The right leg of a walking toy is a stiff hollow shell in two halves, and this is the outer one. x runs outward from the robot's middle, y back from the leg's middle, z up from the floor, in mm.

- Inner half: meets it on the plane x = 29 − 0.105 z. Two 2.2 x 8 mm tapping screws come from there at (y, z) = (0, 64.6) and (−8, 42), each through a tube with a 4.6 mm socket toward this half. The socket's floor lies 1.3 mm inward of the seam and is 1.5 mm thick.
- Boot: at the pin's height its hump fills the ankle to x = 40.2 and y ±15. It widens to x = 40.6 and y = 19 at the deck, and ends at z = 35.5. Its deck is at z = 13.4, and its toe rises to z = 34 before y = −10. It swings 8 degrees each way.
- Ankle pin: 3 mm, fixed in the boot at (−7, 24), ends at x = 43 and turns in this half.
- A strut's hub at (7, 81) ends at x = 21.2 and must not slide outward.

A 90 N pull on the foot puts 45 N here. Stay inside x = 47 and below z = 95. It is a visible face. 100,000 a year.

This is a visible shell with a few fixed points inside, so I mould it in ABS with walls of about 1.5 mm, drawn outward from the sloping seam.

The ankle decides the shape. The half reaches down beside the boot as a rounded ear, cut away before and behind so that the toe and the hump can swing. The shin's skin there lies at x = 43.2 in the leg's middle but at about 42.6 over the pin, whose end at 43 would come through it. A raised round pad takes the face out to 45.5 and leaves 2.3 mm over the hole. Inside it a 5.8 mm boss holds a blind 3.1 mm bore. The pin enters by 2.7 mm. The bore's lead-in and the pin's chamfer take 0.3 mm each, so it bears on 2.1 mm, and 45 N gives about 7.1 MPa, far below the 40 MPa or so at which ABS yields.

The screws come from the inner side, so this half has the threaded bosses, 4.4 mm across with 1.8 mm pilots, and its outside shows no screw heads. A 3 mm peg ends 0.2 mm from the strut's hub and keeps it on its pin.

CAD program (build123d, mm):

```python
"""Right leg outer. It is drawn as the left one and mirrored at the end, so outward is negative x in the result; y and z are the brief's."""

import math
from bisect import bisect
from functools import cache
from itertools import accumulate
from build123d import *

def box(u0, u1, v0, v1, radius=0):
    return [(u, v, radius) if radius else (u, v) for u, v in ((u0, v0), (u1, v0), (u1, v1), (u0, v1))]


def trunk_row(z, half, front, back, n=2.5, arch=0, dip=0):
    return (z, -half, half, front, back, n, arch, dip)


def leg_row(z, front, back, x_in, x_out, tilt=0):
    return (z, -back, front, x_out - seam_x(z), seam_x(z) - x_in, 2.6, 0, 0, tilt)


def seam_x(z):
    return LEG_SEAM_X + LEG_SHEAR * z


WALL, RIB, PLAY = 1.5, 1.1, 0.1
DRAFT = 1.0
FINE_DRAFT = 0.6
SHELL_DRAFT = 1.5
SHUT_DRAFT = 3
OUTER, INNER = 1, -1
PILOT_D = 1.8
PILOT_DEPTH = 16
BOSS_D = 4.4
TUBE_D = 7
SPIGOT = 0.9
PIN_RUN = 0.1
LEAD_IN = 0.3
HIP_Z = 81
ANKLE_Z = 24
FOOT_X = 27
HIP_Y, STRUT_Y = -7, 7
LEG_SPLAY, LEG_SEAM_X = 6, 29
LEG_SHEAR = -math.tan(math.radians(LEG_SPLAY))
LEG_PLANE = Plane((LEG_SEAM_X, 0, 0), x_dir=(0, 0, 1), z_dir=(1, 0, 0))
SHIN = [leg_row(*r) for r in ((13, 17, 16.4, 10.6, 43), (24, 17.3, 16.6, 10.2, 43.2), (31, 17.3, 16.6, 10.1, 42.9, -0.8),
                              (37.8, 16.5, 16.3, 10.2, 41.3, -2))]
CALF = [leg_row(*r) for r in ((38.5, 15.8, 15.6, 10.5, 40.7, -2), (42, 14.8, 14.1, 10.7, 38.5, -1.8), (45.4, 14, 13.2, 10.8, 36.3, -1.4))]
KNEE = [leg_row(*r) for r in ((46, 13.4, 12.8, 11.1, 35.7, -1.3), (51.4, 15, 12.7, 10.8, 35.6, 0.6), (54.6, 14.2, 12.5, 10.5, 35.1, 0.9),
                              (55.4, 13.3, 12, 10.8, 34, 0.9), (56.7, 13.3, 12, 10.7, 33.8, 1))]
THIGH = [leg_row(*r) for r in ((57.5, 14, 12.5, 10.1, 34.3, 1.1), (62, 14.3, 12.8, 10, 34), (72, 14.3, 13, 9.9, 32.5),
                               (82, 13, 12.3, 9.9, 30.4), (88.5, 10, 9.5, 11.2, 28.6), (92.3, 6, 5.8, 14, 25.3), (93.8, 2, 2, 17.2, 21.2))]
LEG_CORE = [*SHIN[:3], leg_row(38, 16, 15.8, 10.4, 41, -2), leg_row(46, 13.7, 13, 11, 36, -1.2), leg_row(51.4, 14.3, 12.6, 10.8, 35.2),
            leg_row(56, 13.6, 12.3, 10.6, 34.1, 1), *THIGH[1:]]
ANKLE_CUT = [(-24, 35.5), (-16.2, 33.6, 2), (-13.6, 29, 10), (-12, 21.5, 10), (-8, 15.2, 6), (2.5, 15.5, 6), (8.4, 23, 10), (14, 30, 4),
             (24, 32), (24, 8), (-24, 8)]
ANKLE_DISC_Y, ANKLE_DISC_R = -2.5, 8.2
ANKLE_DISC = box(*(middle + way * ANKLE_DISC_R for middle in (ANKLE_DISC_Y, ANKLE_Z) for way in (-1, 1)), ANKLE_DISC_R - 0.05)
LEG_PADS = [(ANKLE_DISC, OUTER, 45.5, 0, 1.4), (box(-5.6, 5.6, 53.2, 64.4, 5.55), OUTER, 36.3, 0, 0.6),
            (box(-6, 6, 66, 89.6, 3.5), OUTER, 36.5, -0.22, 2.2), (ANKLE_DISC, INNER, 7.8, 0, 1.4),
            (box(-5.6, 5.6, 52.6, 70.6, 5.5), INNER, 8.7, 0, 0.6)]
LEG_SCREWS = [(0, 64.6), (-8, 42)]
FORK_X = (9.5, 13.5)
FORK_WINDOW = [(-7.9, 85.5), (2, 85.5), (4.5, 83), (15, 83), (15, 112), (-10.1, 112), (-10.1, 93.5), (-7.9, 90)]
HIP_END_X = 21.2
ANKLE_PIN = (3, 32)
RUN = 0.2
HUMP = [trunk_row(*r, 2.6) for r in ((10, 13.7, 16.6, 20.6), (17, 13.5, 16, 17.8), (24, 13.2, 15.1, 14.9), (31, 12.6, 13.9, 13.2),
                                     (35.5, 11.6, 12.4, 11.8))]


def padded(row):
    return (*row, *(2.5, 0, 0, 0)[len(row) - 5:])


def smooth(rows, step=3.0):
    """Rows at even steps, on curves that pass through the given ones without overshooting."""
    rows = [padded(r) for r in rows]
    if len(rows) == 2:
        return rows
    spans = [math.hypot(b[0] - a[0], max(abs(v - u) for u, v in zip(a[1:5], b[1:5]))) for a, b in zip(rows, rows[1:])]
    rates = [[(v - u) / h for u, v in zip(a, b)] for a, b, h in zip(rows, rows[1:], spans)]
    slopes = [rates[0], *([2 * p * q / (p + q) if p * q > 0 else 0 for p, q in zip(a, b)] for a, b in zip(rates, rates[1:])), rates[-1]]
    marks, count, out = [0, *accumulate(spans)], max(round(sum(spans) / step), 4), []
    for i in range(count + 1):
        k = min(bisect(marks, s := marks[-1] * i / count) - 1, len(spans) - 1)
        t, h = (s - marks[k]) / spans[k], spans[k]
        out.append(tuple((1 + 2 * t) * (1 - t) ** 2 * a + t * (1 - t) ** 2 * h * p + t * t * (3 - 2 * t) * b + t * t * (t - 1) * h * q
                         for a, b, p, q in zip(rows[k], rows[k + 1], slopes[k], slopes[k + 1])))
    return out


def inset(rows, wall, start=None, end=None):
    """The rows of a body that lies one wall inside (outside, if negative). start and end cut it off or run it on to that place."""
    fine, out = smooth(rows, 1.0), []
    for k, row in enumerate(fine):
        a, b = fine[max(k - 2, 0)], fine[min(k + 2, len(fine) - 1)]
        ways = (-1, 1, 1, 1)
        slopes = [way * (b[i] - a[i]) / (b[0] - a[0]) for i, way in enumerate(ways, 1)]
        shift = wall * math.sin(math.atan(sum(slopes) / 4))
        new = (row[0] + shift, *(row[i] + way * (s * shift - wall * math.hypot(1, s)) for i, (way, s) in enumerate(zip(ways, slopes), 1)),
               *row[5:])
        if min(new[2] - new[1], 2 * new[3], 2 * new[4]) > 1.5 and (not out or new[0] > out[-1][0] + 0.03):
            out.append(new)
    for way, limit in ((1, start), (-1, end)):
        if limit is not None:
            out = [r for r in out[::way] if way * (r[0] - limit) > 0.3]
            out = [(limit, *out[0][1:]), *out][::way]
    return out


def section(row, side, lean, sink=0.0, shear=0.0, cap=0.0):
    """Half of a section. It leans in from the parting for draft, and starts sink beyond it."""
    x, y0, y1, high, low, n, arch, dip, tilt = row
    height, middle, half = (high if side > 0 else low) + sink, (y0 + y1) / 2, (y1 - y0) / 2
    lean = min(lean * height / half, 0.5)

    def point(turn):
        h = abs(math.sin(turn)) ** (2 / n) if 0 < turn < math.pi - 1e-9 else 0
        u = (1 - lean * h) * math.copysign(abs(math.cos(turn)) ** (2 / n), math.cos(turn))
        along = x + arch * (1 - u * u) - dip * (0.25 * h + 0.75 * h ** 3) + tilt * u + cap * height * h
        return Vector(along, middle + half * u, side * (height * h - sink) + shear * along)

    fine = [point(math.pi * (1 - math.cos(k * math.pi / 120)) / 2) for k in range(121)]
    run = [0, *accumulate((b - a).length for a, b in zip(fine, fine[1:]))]
    spots = [(bisect(run, s := run[-1] * k / 12) - 1, s) for k in range(1, 12)]
    points = [fine[0], *(fine[i] + (fine[i + 1] - fine[i]) * ((s - run[i]) / (run[i + 1] - run[i])) for i, s in spots), fine[-1]]
    ways = [(b - a).normalized() * (run[-1] / 12) for a, b in (fine[:2], fine[-2:])]
    return Edge.make_spline(points, ways, parameters=list(range(13)), scale=False)


def sewn(faces, at):
    solid = Solid(Shell(faces)).fix()
    return solid.transform_shape(at.reverse_transform)


def half_body(runs, side, at, sink=0.0, shear=0.0, steep=None):
    """One side of a body that is parted along its length. Each run of rows is one smooth face; runs meet in creases."""
    slope, runs, faces, rim = math.tan(math.radians(SHELL_DRAFT)), [smooth(run) for run in runs], [], []
    ends = {runs[0][0]: slope, runs[-1][-1]: -slope}
    for run in runs:
        curves = []
        for k, row in enumerate(run):
            a, b = run[max(k - 1, 0)], run[min(k + 1, len(run) - 1)]
            more = steep or (1.3 if len(runs) > 1 else math.hypot(1, max(abs(b[1] - a[1]), abs(b[2] - a[2])) / max(abs(b[0] - a[0]), 0.01)))
            curves.append(section(row, side, slope * min(more, 4), sink, shear, ends.get(row, 0)))
            if row in ends:
                rim.append(Edge.make_line(curves[-1] @ 1, curves[-1] @ 0))
                faces.append(Face(Wire([curves[-1], rim[-1]])))
        faces += Shell.make_loft([Wire([c]) for c in curves], ruled=len(curves) == 2).faces()
        rim += [e for e in faces[-1].edges() if abs((e @ 0.5).Z - shear * (e @ 0.5).X + side * sink) < 1e-3]
    return sewn([*faces, Face(Wire(rim))], at)


def steps(rows):
    """Runs with a crease at every row."""
    return [[a, b] for a, b in zip(rows, rows[1:])]


def outline(corners, grow=0.0, height=0.0):
    """A closed wire through corners (u, v) or (u, v, radius), grown all round."""
    points = [Vector(*c[:2], height) for c in corners]
    sense = math.copysign(1, sum(a.cross(b).Z for a, b in zip(points, points[1:] + points[:1])))
    bends = []
    for k, corner in enumerate(corners):
        a, b = (points[k] - points[k - 1]).normalized(), (points[(k + 1) % len(points)] - points[k]).normalized()
        turn = math.atan2(a.cross(b).Z, a.dot(b))
        tip = points[k] + (a + b).cross(Vector(0, 0, sense)) * (grow / (1 + a.dot(b)))
        radius = max(corner[2] + grow * sense * math.copysign(1, turn), 0.1) if len(corner) > 2 else 0
        leg = radius * math.tan(abs(turn) / 2)
        bends.append((tip - a * leg, tip + (b - a).normalized() * radius * (1 / math.cos(turn / 2) - 1), tip + b * leg, radius))
    edges = []
    for before, (start, middle, end, radius) in zip(bends[-1:] + bends, bends):
        edges += [Edge.make_line(before[2], start)] + ([Edge.make_three_point_arc(start, middle, end)] if radius else [])
    return Wire(edges)


def prism(corners, plane, start, end, draft=DRAFT, grow=0.0):
    """An outline on a plane, extruded from start, where it has its size, to end. It narrows by draft on the way (widens, if negative)."""
    taper = abs(end - start) * math.tan(math.radians(draft))
    return Solid.make_loft([plane * outline(corners, grow, start), plane * outline(corners, grow - taper, end)], ruled=True)


def peg(d, at, plane, start, end, draft=FINE_DRAFT):
    """A round boss or hole, d across at start, that narrows by draft toward end (widens, if negative)."""
    length = abs(end - start)
    base = Plane(plane.from_local_coords((*at, start)), x_dir=plane.x_dir, z_dir=plane.z_dir * math.copysign(1, end - start))
    if not draft:
        return Solid.make_cylinder(d / 2, length, base)
    return Solid.make_cone(d / 2, d / 2 - length * math.tan(math.radians(draft)), length, base)


def turned(profile, origin=(0, 0, 0), axis=(0, 0, 1), across=(1, 0, 0), angle=360):
    """A body of revolution from points (radius, place along the axis) or (radius, place, corner radius)."""
    plane = Plane(origin, x_dir=across, z_dir=Vector(across).cross(Vector(axis)))
    return Solid.revolve(Face(plane * outline(profile)), angle, Axis(origin, axis))


def spot(at, plane, side, level=0.0):
    """The place of a boss or a hole: z points to that side of the plane."""
    return Location(Plane(plane.from_local_coords((*at, level)), x_dir=plane.x_dir, z_dir=plane.z_dir * side))


def pin_hole(d, at, plane, mouth, end, draft=0.0):
    """A hole with a lead-in at its mouth; it is d across at its end."""
    deep = abs(end - mouth)
    r = d / 2 + (deep - LEAD_IN) * math.tan(math.radians(draft))
    profile = [(0, -0.05), (r + LEAD_IN + 0.05, -0.05), (r, LEAD_IN), (d / 2, deep), (0, deep)]
    return spot(at, plane, math.copysign(1, end - mouth), mouth) * turned(profile)


def boss(at, plane, side, level=0.0):
    """The boss that a screw cuts its thread in; its end pilots in the other half."""
    r, hole, slope = BOSS_D / 2, PILOT_D / 2, math.tan(math.radians(FINE_DRAFT))
    return spot(at, plane, side, level) * turned([(hole, -SPIGOT), (r - 0.3, -SPIGOT), (r, 0.3 - SPIGOT), (r + 28 * slope, 27), (0, 27),
                                                  (0, PILOT_DEPTH), (hole - (PILOT_DEPTH + SPIGOT) * slope, PILOT_DEPTH)])


def tube(at, plane, side, level=0.0):
    return peg(TUBE_D, at, plane, level, level + side * 28, -FINE_DRAFT)


def rib(u0, u1, v0, v1, plane, tip, root):
    """A rib that has its size at its tip, and thickens toward its root."""
    return prism(box(min(u0, u1), max(u0, u1), min(v0, v1), max(v0, v1)), plane, tip, root, -FINE_DRAFT)


def common(body, *tools):
    """What a body shares with each of the tools."""
    return [solid for tool in tools for solid in (body & tool).solids()]


def leg_pads(side, wall=0.0):
    pads = []
    for corners, pad_side, x, slope, bevel in LEG_PADS:
        if pad_side == side:
            foot, face = corners[0][1], x - side * wall
            top = Plane((face - slope * foot, 0, 0), x_dir=(0, 1, 0), z_dir=(1, 0, -slope))
            along = [(u, v * math.hypot(1, slope), radius) for u, v, radius in corners]
            pads += common(prism(corners, Plane.YZ, face + side * 0.5, seam_x(foot) + side * 1.5, -4, -wall - 0.2),
                           prism(along, top, 0, -side * 22, -45, -bevel - 0.4 * wall))
    return pads


@cache
def leg_room(side, wall=WALL, sink=1.0):
    return half_body([inset(LEG_CORE, wall, start=LEG_CORE[0][0] - 1)], side, LEG_PLANE, sink, LEG_SHEAR).fuse(*leg_pads(side, wall))


def leg_screw_level(at):
    return seam_x(at[1]) - 0.4


def leg_openings(side):
    """The arch over the boot; the inner half, which is not built here, also gets a window."""
    seam, far = seam_x(ANKLE_Z), side * 22
    holes = [prism(ANKLE_CUT, Plane.YZ, seam - side * 4, seam + far, SHUT_DRAFT, 0.55)]
    return holes + [prism(FORK_WINDOW, Plane.YZ, seam, FORK_X[1], SHUT_DRAFT, 0.6)] * (side == INNER)


def leg_half(side):
    cheek, pin_end = FOOT_X + side * (HUMP[2][2] + PLAY), FOOT_X + side * (ANKLE_PIN[1] / 2 + 0.15)
    with BuildPart() as half:
        add(half_body([SHIN, [SHIN[-1], CALF[0]], CALF, *steps([CALF[-1], *KNEE, THIGH[0]]), THIGH], side, LEG_PLANE, shear=LEG_SHEAR))
        add(leg_pads(side))
        add(leg_room(side), mode=Mode.SUBTRACT)
        add(leg_openings(side), mode=Mode.SUBTRACT)
        inside = [peg(ANKLE_PIN[0] + 2.8, (HIP_Y, ANKLE_Z), Plane.YZ, cheek, cheek + side * 8, -DRAFT),
                  *((boss if side == OUTER else tube)(at, Plane.YZ, side, leg_screw_level(at)) for at in LEG_SCREWS)]
        if side == OUTER:
            inside.append(peg(3, (STRUT_Y, HIP_Z), Plane.YZ, HIP_END_X + RUN, FOOT_X + 8, -DRAFT))  # keeps the strut on its pin
        else:  # ribs of the inner half, which is not built here
            inside += [rib(-16, 0, HIP_Z - 5, FORK_WINDOW[0][1], Plane.YZ, FORK_X[1], 0),
                       rib(HIP_Y - RIB / 2, HIP_Y + RIB / 2, HIP_Z - 9, HIP_Z, Plane.YZ, HIP_END_X - 1.5, 0),
                       rib(-16, HIP_Y, HIP_Z - 1.8, HIP_Z + 1.8, Plane.YZ, HIP_END_X - 4, 0)]
        add(common(leg_room(side, WALL / 2, 2.5), *inside))
        add(pin_hole(ANKLE_PIN[0] + PIN_RUN, (HIP_Y, ANKLE_Z), Plane.YZ, cheek, pin_end), mode=Mode.SUBTRACT)
    return half.part


@cache
def make_left_leg_outer():
    return leg_half(OUTER)


part = make_left_leg_outer()

with BuildPart() as other:
    add(part)
    mirror(about=Plane.YZ, mode=Mode.REPLACE)

result = other.part
```
